Under each motor of a 69 g drone sits a foot that takes the landings and covers the motor's end. Floor z = 0, millimetres.

- Motor pod: tube with its lower edge at z = 2.8, 10.7 outside and 9.2 inside. A bead narrows the mouth to 8.8 at z = 3.25.
- Motor: 8.5 can, lower rim at z = 4.8, rim 0.5 wide.
- Two leads, 0.8 each, leave the motor's end and turn out sideways through a 2.2 slit in the pod.
- Push in by hand; no glue; must stay in through falls of 1 m.
- 200,000 a year.

Silicone gives on landing and squeezes past the bead, so the foot needs no fastener. It is compression moulded in a shut mould that parts at the brim.

The plug is 9.3 mm across, a light press in the 9.2 mm mouth. Above the bead a 9.9 mm ring springs out behind it and holds the foot in. The brim, 10.7 mm, meets the pod's edge and carries the landing load into it. The foot's top edge also touches the can's rim at z = 4.8.

Inside, a 6.8 mm cup leaves room for the leads to bend. A notch 2.6 mm wide lets them out to the slit. Below the cup 2.1 mm of solid rubber remains over the floor, and the outside steps down to a 4.2 mm tip with rounded edges.

The part in FreeCAD (millimetres):

```python
"""Foot."""

import math
import FreeCAD as App
import Part
from FreeCAD import Vector

DRAFT = 0.7
MOTOR_L = 20
MOTOR_TOP = 24.8
POD_D = 11.3
POD_LOW = 2.8
BEAD_H = 0.9
SLIT_W = 2.2
FOOT_TIP_D, FOOT_NECK_D, FOOT_NECK, FOOT_BRIM = 4.2, 5.6, 1.3, 1.9
FOOT_PLUG_D, FOOT_RING_D, FOOT_CUP_D, FOOT_CUP_LOW = 9.3, 9.9, 6.8, 2.1
MOTOR_LOW = MOTOR_TOP - MOTOR_L


def tan(angle):
    return math.tan(math.radians(angle))


def rib(x, y, width, length, root, tip, draft=DRAFT):
    """A rib or notch from level root to level tip, width by length at the tip."""
    wires = []
    for z in (root, tip):
        grow = abs(tip - z) * tan(draft)
        dx, dy = width / 2 + grow, length / 2 + grow
        wires.append(Part.makePolygon([
            Vector(x - dx, y - dy, z), Vector(x + dx, y - dy, z),
            Vector(x + dx, y + dy, z), Vector(x - dx, y + dy, z),
            Vector(x - dx, y - dy, z)]))
    return Part.makeLoft(wires, True, True)


def foot_notch():
    """The way out for the motor's leads."""
    return rib(FOOT_PLUG_D / 2, 0, 4, SLIT_W + 0.4, MOTOR_LOW, FOOT_CUP_LOW + 0.3)


brim_r = POD_D / 2 - 0.3
section = [(0, 0), (FOOT_TIP_D / 2, 0), (FOOT_NECK_D / 2, FOOT_NECK), (brim_r - 0.6, FOOT_BRIM), (brim_r, POD_LOW), (FOOT_PLUG_D / 2, POD_LOW),
           (FOOT_PLUG_D / 2, POD_LOW + BEAD_H / 2 + 0.2), (FOOT_RING_D / 2, POD_LOW + BEAD_H + 0.2), (FOOT_PLUG_D / 2 - 0.2, MOTOR_LOW),
           (FOOT_CUP_D / 2, MOTOR_LOW), (FOOT_CUP_D / 2 - 0.1, FOOT_CUP_LOW + 0.5),
           (FOOT_CUP_D / 2 - 1.2, FOOT_CUP_LOW), (0, FOOT_CUP_LOW), (0, 0)]
profile = Part.Face(Part.makePolygon([Vector(x, 0, z) for x, z in section]))
foot = profile.revolve(Vector(0, 0, 0), Vector(0, 0, 1), 360)

# the round edges of the tip, the neck and the brim
edges = [e for e in foot.Edges
         if isinstance(e.Curve, Part.Circle) and e.CenterOfMass.z < FOOT_CUP_LOW - 0.1]
foot = foot.makeFillet(0.7, edges)
foot = foot.cut(foot_notch())

result = foot
Part.show(result)
```
